- Tightened by bare or gloved fingers, this part closes a small pipe clamp: 100,000 a year.
- Datum: the face that bears on the washer, on the bolt's axis.
- Bolt: M5 x 0.8. Its tip stands 20 mm above the datum when the clamp is tight, and 22 mm at most.
- Washer: 10 mm outside, 5.3 mm bore.
- Beside it stands the clamp's round back, 42 mm in diameter. Its axis lies square to the bolt, 24.5 mm to the side and 13.7 mm below the datum, so its crown is 7.3 mm up. The nut must turn past it.
- Turning circle: 35 mm at most.
- Torque up to 2 N·m; thrust up to 2 kN.
- 0 to 150 °C for long periods, in clean air; wiped with isopropanol, no flaking.

Fingers need to grip above the clamp's back, so the wings are tall: 23 mm high and 29 mm across. They start narrow at the hub and sweep outward as they rise, which keeps them clear of the round back in every position. At 2 N·m, fingers 23 mm apart push with 87 N each.

The shape calls for a casting. Zinc creeps above about 95 °C, so it is A380 aluminium, die-cast and nickel-plated. The die parts in the plane of the wings. A shallow pocket in each face then draws freely and leaves a 2.2 mm web in the 3.6 mm wing.

The hub is 10 mm across at the base, as wide as the washer, and 10 mm high. That gives two diameters of thread, so 2 kN shears the aluminium at under 20 MPa. Above the hub, a gap about 9 mm wide between the wings lets the bolt's tip through. A countersink to 5.6 mm leads the thread on.

The part in FreeCAD (millimetres):

```python
"""Wing nut."""

import math

import FreeCAD as App
import Part
from FreeCAD import Vector

DRAFT = 3
THREAD_D = 5
HUB_D, HUB_TOP_D, HUB_H, HUB_CROWN = 10, 8.4, 10, 0.3
LEAD_IN_D = 5.6
WING_SPAN, WING_H, WING_T, WING_R = 29, 23, 3.6, 0.6
WING_BACK = [(4.5, 1.2), (11.7, 11), (WING_SPAN / 2, WING_H)]
NOTCH_ROOT_W, NOTCH_TOP_W, NOTCH_R, TIP_R = 9, 9.4, 1.5, 1
POCKET_BACK = [(10.3, 12), (12, 15.7), (13, 20.5)]
POCKET_X, POCKET_R, POCKET_DEPTH, POCKET_DRAFT = 6.4, 2, 0.7, 35

UP, DOWN, INWARD = Vector(0, 0, 1), Vector(0, 0, -1), Vector(-1, 0, 0)


def arc_points(centre, radius, start, end):
    """Three points of the arc about centre, from the unit vector start to end."""
    middle = (start + end).normalize()
    return [centre + start * radius, centre + middle * radius, centre + end * radius]


def outline(*pieces):
    """The closed wire through arcs (three points) and corners (one point)."""
    edges = []
    for piece, following in zip(pieces, pieces[1:] + pieces[:1]):
        if len(piece) == 3:
            edges.append(Part.Arc(*piece).toShape())
        if piece[-1].distanceToPoint(following[0]) > 1e-6:
            edges.append(Part.makeLine(piece[-1], following[0]))
    return Part.Wire(edges)


def back_point(back, inset, z):
    """The point at height z on the back circle, moved in by inset."""
    x = back.Center.x + math.sqrt((back.Radius - inset) ** 2 - (z - back.Center.z) ** 2)
    return Vector(x, back.Center.y, z)


def wing_outline(y, inset):
    """The wing's profile at y, moved in by inset."""
    back = Part.Circle(*[Vector(x, y, z) for x, z in WING_BACK])
    notch_z, low_z = HUB_H - 2 * HUB_CROWN, WING_BACK[0][1]
    lean = math.atan((NOTCH_TOP_W - NOTCH_ROOT_W) / 2 / (WING_H - notch_z))
    side = Vector(-math.cos(lean), 0, math.sin(lean))

    def beside(distance, z):
        """The point at height z, at a distance inside the notch's side."""
        x = NOTCH_ROOT_W / 2 + (z - notch_z) * math.tan(lean) + distance / math.cos(lean)
        return Vector(x, y, z)

    notch = beside(-NOTCH_R, notch_z + NOTCH_R)
    inner_tip = beside(TIP_R, WING_H - TIP_R)
    outer_tip = back_point(back, TIP_R, WING_H - TIP_R)
    low = back_point(back, inset, low_z + inset)
    high_normal = (outer_tip - back.Center).normalize()
    low_normal = (low - back.Center).normalize()
    return outline(
        arc_points(notch, -NOTCH_R - inset, UP, side),
        arc_points(inner_tip, TIP_R - inset, side, UP),
        arc_points(outer_tip, TIP_R - inset, UP, high_normal),
        arc_points(back.Center, back.Radius - inset, high_normal, low_normal),
        [Vector(1 + inset, y, low_z + inset)],
        [Vector(1 + inset, y, notch_z - inset)],
    )


def pocket_outline(y, inset):
    """The pocket's profile at y, moved in by inset."""
    back = Part.Circle(*[Vector(x, y, z) for x, z in POCKET_BACK])
    low_z, high_z = POCKET_BACK[0][1] + POCKET_R, POCKET_BACK[-1][1] - POCKET_R
    low, high = back_point(back, POCKET_R, low_z), back_point(back, POCKET_R, high_z)
    low_normal = (low - back.Center).normalize()
    high_normal = (high - back.Center).normalize()
    radius = POCKET_R - inset
    return outline(
        arc_points(Vector(POCKET_X + POCKET_R, y, high_z), radius, INWARD, UP),
        arc_points(high, radius, UP, high_normal),
        arc_points(back.Center, back.Radius - inset, high_normal, low_normal),
        arc_points(low, radius, low_normal, DOWN),
        arc_points(Vector(POCKET_X + POCKET_R, y, low_z), radius, DOWN, INWARD),
    )


def nut_blank():
    """The wing nut without its hole: it bears on z = 0, the wings along x."""
    face_y = -WING_T / 2
    inset = WING_T / 2 * math.tan(math.radians(DRAFT))
    half = Part.makeLoft([wing_outline(0, 0), wing_outline(face_y, inset)], True, True)
    half = half.makeFillet(WING_R, [e for e in half.Edges if e.CenterOfMass.y < face_y + 1e-4])

    inset = POCKET_DEPTH * math.tan(math.radians(POCKET_DRAFT))
    pocket = Part.makeLoft(
        [pocket_outline(face_y, 0), pocket_outline(face_y + POCKET_DEPTH, inset)], True, True
    )
    half = half.cut(pocket)
    wing = half.fuse(half.mirror(Vector(0, 0, 0), Vector(0, 1, 0)))

    shoulder = Vector(HUB_TOP_D / 2, 0, HUB_H - HUB_CROWN)
    side = Vector(shoulder.z, 0, (HUB_D - HUB_TOP_D) / 2).normalize()
    crown = Vector(HUB_CROWN, 0, shoulder.x).normalize()
    centre = shoulder - (side + crown) * (WING_R / (1 + side.dot(crown)))
    profile = outline(
        [Vector(0, 0, 0)],
        [Vector(HUB_D / 2, 0, 0)],
        arc_points(centre, WING_R, side, crown),
        [Vector(0, 0, HUB_H)],
    )
    hub = Part.Face(profile).revolve(Vector(0, 0, 0), Vector(0, 0, 1), 360)
    return hub.multiFuse([wing, wing.mirror(Vector(0, 0, 0), Vector(1, 0, 0))]).removeSplitter()


nut = nut_blank()
nut = nut.cut(Part.makeCylinder(THREAD_D / 2, HUB_H + 1))
nut = nut.cut(Part.makeCone(LEAD_IN_D / 2, THREAD_D / 2, (LEAD_IN_D - THREAD_D) / 2))

result = nut
Part.show(result)
```
